Each stator tooth of a servo motor is wound with 52 turns of 0.9 mm wire, and this part insulates one end of it. Datum: the stack's end face z = 0, with x measured outward from the motor's axis along the tooth.

The tooth is 10 mm wide, from its shoe at x = 36.8 to the yoke at x = 51. A slot paper 0.2 mm thick lines each flank, shoe and yoke, with 0.05 mm of play, and must be overlapped by at least 6 mm. Neighbouring teeth stand at 30°, so nothing may cross the lines at 15° to either side. The winding builds up to 8 mm above the stack. At one end of the stator a 1.6 mm board lies on these parts at z = 9, with a 2.4 mm hole at x = 51.

Winding tension, then 120 °C in resin. Volume: 240,000 a year.

At 240,000 a year this is a moulded part. Glass-filled PA6 stays stiff under the wire's tension, and the V0 grade suits a winding.

It is the end of a bobbin. The crown on the stack is 2 mm high and its two long edges are rounded by 1.9 mm, so the wire bends over it without a sharp corner. Two cheeks, 9 mm high, contain the 8 mm winding and carry the board. They are 18.6 and 25.6 mm wide, about 0.5 mm inside the 15° lines.

Two channel-shaped legs reach 8 mm into the slots, on the coil's side of the papers. They are 1 mm thick at the root and 0.85 at the tip, because both faces have draft. A peg just under 2 mm thick locates the board loosely in its 2.4 mm hole.

The mould parts at the stack's end face. The legs' inside corners on the coil's side are sharp, so first mouldings should be checked there for cracks after winding.

The model, in CadQuery:

```python
"""Tooth insulator. A bobbin's end: its crown lies on the stack's end, and its two legs lap the slot papers."""

from math import radians, tan
import cadquery as cq

TOOTH_W = 10
YOKE_X = 51
SHOE_X = 36.8
LINER, LINER_PLAY, CROWN, CHEEK_H, CHEEK_W, PEG_D, PEG_X = 1.2, 0.05, 2, 9, (18.6, 25.6), 2, 51
PAPER_T = 0.2
LEG_L = 8
BOARD_T = 1.6


def lean(height, angle):
    return height * tan(radians(angle))


COIL_X, COIL_Y = (SHOE_X + LINER_PLAY + LINER, YOKE_X - LINER_PLAY - LINER), TOOTH_W / 2 + LINER_PLAY + LINER

(x0, x1), (w0, w1), wall = COIL_X, (w / 2 for w in CHEEK_W), LINER - PAPER_T


def channel(z):
    i = lean(-z, 0.55)
    corners = [(x0 - wall + i, COIL_Y - wall + i), (x1 + wall - i, COIL_Y - wall + i), (x1 + wall - i, w1 - i), (x1 + i, w1 - i),
               (x1 + i, COIL_Y - i), (x0 - i, COIL_Y - i), (x0 - i, w0 - i), (x0 - wall + i, w0 - i)]
    sketch = cq.Sketch().polygon(corners + corners[:1]).vertices("<Y").fillet(0.3).reset()
    return sketch.moved(cq.Location(cq.Vector(0, 0, z)))


crown = [(-COIL_Y, 0), (COIL_Y, 0), (COIL_Y - 0.04, CROWN), (0.04 - COIL_Y, CROWN)]
insulator = (
    cq.Workplane("YZ", origin=(x0 - LINER / 2, 0, 0))
    .polyline(crown).close()
    .extrude(x1 - x0 + LINER)
    .edges("|X and >Z").fillet(CROWN - 0.1)
)

for x, thick, wide in ((x0 - LINER, LINER, CHEEK_W[0]), (x1, 2 * (PEG_X - x1), CHEEK_W[1])):
    cheek = cq.Workplane("XY", origin=(x + thick / 2, 0, 0)).rect(thick, wide).extrude(CHEEK_H, taper=0.6)
    insulator = insulator.union(cheek)

leg = cq.Workplane("XY").placeSketch(channel(0), channel(-LEG_L)).loft(ruled=True)
insulator = insulator.union(leg).union(leg.mirror("XZ"))

peg = cq.Solid.makeCone(PEG_D / 2 - 0.05, PEG_D / 2 - 0.15, BOARD_T + 0.8, pnt=cq.Vector(PEG_X, 0, CHEEK_H))
result = insulator.union(cq.Workplane(obj=peg))
```
